This part closes a drone arm from below and carries the foot on which that corner lands. Measure x from the hinge axis along the arm, and z from the ground.

The arm is a hollow shell with 1.1 mm walls, open below at z 30.1. Its outline joins a 10.1 mm radius at x 0 to a 7.2 mm radius at x 50.3, where a round motor pod of 11.1 mm radius surrounds the end. It has 1.3 mm pilot holes at (20, 0) and (50.3, ±8.2), for 1.7 mm screws with 3.2 mm heads. Their bosses end at z 31.7 at x 20 and at z 30.1 in the pod. A hinge post, 7.3 mm across at this level, passes through at x 0. Within 25 mm of that axis nothing may hang below z 29, because the arm turns on a ring there and folds over a wall of the hull that reaches up to z 28.75.

A hard landing puts 20 N upward on the foot, at x 50. The motor above needs cooling air, and its wires run inside the arm. We need 200,000 a year.

Landing load and ground contact ask for a tough plastic, and the quantity for a mould: ABS, injection moulded.

The cover is a flat lid 1.1 mm thick that deepens to a dish under the motor, down to z 26. The foot is a channel 8 mm wide and 3 mm deep, open toward the hinge. It narrows downward, so it draws with the dish. At its tip the section is 13.2 mm², so 20 N gives 1.5 MPa. Ribs inside the dish spread that load to its rim.

Two rails fit inside the arm's walls. They locate the cover and run on into the dish, to carry a landing across its edge. Three screws sit in wells from below. The post's hole is 7.5 mm with a countersunk lead-in. Six slots along the arm and two in the dish pass cooling air.

The part in build123d (millimetres):

```python
"""Front arm cover."""

import math
from build123d import *

SUB, AND = Mode.SUBTRACT, Mode.INTERSECT
SIDES = (-1, 1)
WALL = 1.1
RIB = 1
DRAFT = 1.2
RIB_DRAFT = 0.8
COVE, ROOT = 0.5, 0.3  # radii in the corners between walls, and at the roots of ribs and bosses
CLEAR = 2.0
WELL = 3.6
PIVOT_D, PLAY = 7, 0.25  # hinge post; play of moulded running fits
ARM_LENGTH, ROOT_R, NECK_R = 50.3, 10.1, 7.2
FLANK = math.degrees(math.acos((ROOT_R - NECK_R) / ARM_LENGTH))  # the direction in which a flank faces
ARM_Z = 29
ARM_TOP = 38
COVER_Z = ARM_Z + WALL
POD_R = 11.1
POD_Z = 26
FOOT_W, FOOT_T = 8, 3
FRONT_FOOT = -0.3
COVER_SCREWS = [((20, 0), 30.6), *[((ARM_LENGTH, side * 8.2), 29) for side in SIDES]]  # place and seat
COVER_VENTS = (28, 32, 36)


def tan(degrees):
    return math.tan(math.radians(degrees))


def polar(radius, degrees):
    return radius * math.cos(math.radians(degrees)), radius * math.sin(math.radians(degrees))


def outline(points, radius=0):
    """A flat face through the points, with round corners."""
    face = Face(Wire.make_polygon([(*p, 0) for p in points]))
    return face.fillet_2d(radius, face.vertices()) if radius else face


def oblong(xs, ys, radius=0):
    return outline([(xs[0], ys[0]), (xs[1], ys[0]), (xs[1], ys[1]), (xs[0], ys[1])], radius)


def prism(face, z0, z1, draft=DRAFT):
    """The face at height z0, drawn to z1 and narrowing that way."""
    if not draft:
        return Solid.extrude(Pos(0, 0, z0) * face, (0, 0, z1 - z0))
    solid = Solid.extrude_taper(face, face.normal_at() * abs(z1 - z0), draft)
    return Pos(0, 0, z0) * (solid if solid.center().Z * (z1 - z0) > 0 else solid.mirror(Plane.XY))


def rib(xs, ys, z0, z1, draft=RIB_DRAFT):
    """A rib that stands on z0 and has these sizes at its tip, z1."""
    grow = abs(z1 - z0) * tan(draft)
    (x0, x1), (y0, y1) = sorted(xs), sorted(ys)
    return prism(oblong((x0 - grow, x1 + grow), (y0 - grow, y1 + grow)), z0, z1, draft)


def post(at, d, z0, z1, draft=RIB_DRAFT):
    """A boss, or the pin that cores a hole: it stands on z0 and is d across at its tip, z1."""
    base, height = Plane((*at, z0), z_dir=(0, 0, z1 - z0)), abs(z1 - z0)
    return Solid.make_cone(d / 2 + height * tan(draft), d / 2, height, base) if draft else Solid.make_cylinder(d / 2, height, base)


def pin(at, d, z0, z1):
    return post(at, d, z0, z1, 0)


def block(xs, ys, zs):
    return prism(oblong(xs, ys), *zs, 0)


def inside_corners(builder, select=Select.ALL):
    """The edges of a part in which two faces meet in a sharp hollow."""
    sides = {edge: [] for edge in builder.edges(select)}
    for face in builder.faces():
        for edge in face.edges():
            if edge in sides:
                sides[edge].append((edge % 0.5, face.normal_at(edge @ 0.5)))
    return ShapeList(edge for edge, pair in sides.items() if len(pair) == 2 and pair[0][1].cross(pair[1][1]).dot(pair[0][0]) < -0.3)


def at_level(edges, z):
    """Those of the edges that lie flat at that height."""
    return edges.filter_by(lambda edge: all(abs((edge @ t).Z - z) < 0.01 for t in (0, 0.5, 1)))


def bar(radii, length):
    """Two circles, at the origin and on the x axis, and their tangents."""
    angle = math.degrees(math.acos((radii[0] - radii[1]) / length))
    a, b = Vector(polar(radii[0], angle)), Vector(polar(radii[1], angle)) + (length, 0)
    c, d = Vector(b.X, -b.Y), Vector(a.X, -a.Y)
    return Face(Wire([Edge.make_line(a, b), Edge.make_three_point_arc(b, (length + radii[1], 0), c), Edge.make_line(c, d), Edge.make_three_point_arc(d, (-radii[0], 0), a)]))


def cover_wells(grow=0):
    return [post(at, WELL + 2 * grow, POD_Z - 1, seat + grow) for at, seat in COVER_SCREWS]


def cover_dish(inset=0):
    """The bottom of the motor pod."""
    with BuildPart() as dish:
        add(prism(Pos(ARM_LENGTH, 0) * Face(Wire.make_circle(POD_R - inset)), COVER_Z, POD_Z + inset, RIB_DRAFT))
        if inset < WALL:
            chamfer(dish.edges().sort_by(Axis.Z)[0], 0.6 - 0.4 * inset)
    return dish.part


foot = FRONT_FOOT

x, half = ARM_LENGTH + foot + FOOT_T / 2, FOOT_W / 2
bosses = [post(at, WELL + 1.7, POD_Z + 0.7 if at[1] else ARM_Z + 0.5, seat + WALL) for at, seat in COVER_SCREWS]  # round the screws' wells
with BuildPart() as ribs:  # they spread the foot's load to the rim of the dish
    add([rib((ARM_LENGTH - POD_R, ARM_LENGTH + POD_R), (side * (half - WALL), side * half), POD_Z, COVER_Z - 0.5) for side in SIDES])
    add(rib((x - 1.2, x), (-half + 0.5, half - 0.5), POD_Z, COVER_Z - 0.5))
    add(cover_dish(WALL / 2), mode=AND)
with BuildPart() as rails:  # they locate the cover in the arm, and run on into the dish to carry a landing across its rim
    add([Rot(0, 0, side * (FLANK - 90)) * rib((8, ARM_LENGTH - 5), (side * (ROOT_R - WALL - 1.2), side * (ROOT_R - WALL - 0.2)), POD_Z, COVER_Z + 3) for side in SIDES])
    add(cover_dish(WALL / 2) + block((0, ARM_LENGTH), (-ROOT_R, ROOT_R), (COVER_Z - 0.3, ARM_TOP)), mode=AND)
with BuildPart() as cover:
    add(prism(bar((ROOT_R, NECK_R), ARM_LENGTH), COVER_Z, ARM_Z, 8))
    add(cover_dish())
    add(cover_dish(WALL) - bosses[1:], mode=SUB)
    fillet(inside_corners(cover, Select.LAST), COVE)
    add(ribs.part)
    fillet(inside_corners(cover, Select.LAST), ROOT)
    add(rails.part)
    fillet(at_level(inside_corners(cover, Select.LAST), COVER_Z).sort_by(lambda edge: abs(edge.center().Y))[:2], ROOT)  # on the inner side; the arm's wall stands on the outer
    # The foot, a channel that is open toward the hinge
    add([rib((x - 1.2, x), (-half, half), POD_Z + 0.5, 0), *[rib((x - FOOT_T, x - 0.5), (side * (half - RIB), side * half), POD_Z + 0.5, 0) for side in SIDES]])
    fillet(inside_corners(cover, Select.LAST), COVE)
    # Inside: screw wells, the hole for the hinge post, vents
    add(bosses[0])
    fillet(inside_corners(cover, Select.LAST), ROOT)
    add([*cover_wells(), *[pin(at, CLEAR, POD_Z, ARM_TOP) for at, _ in COVER_SCREWS]], mode=SUB)
    with Locations(Plane((0, 0, ARM_Z), z_dir=(0, 0, -1))):
        CounterSinkHole(PIVOT_D / 2 + PLAY, PIVOT_D / 2 + 0.6, 2, 90)
    with BuildSketch(Plane.XY.offset(ARM_Z)):
        with Locations(*[(x, side * 2.4) for x in COVER_VENTS for side in SIDES]):
            SlotOverall(2.8, 2, rotation=90)
    extrude(amount=WALL, mode=SUB)
    with BuildSketch(Plane.XY.offset(POD_Z)):
        with Locations((ARM_LENGTH - 7.6, 0), (ARM_LENGTH - 4.6, 0)):
            SlotOverall(4.4, 1.8, rotation=90)
    extrude(amount=WALL, mode=SUB)

result = cover.part
```
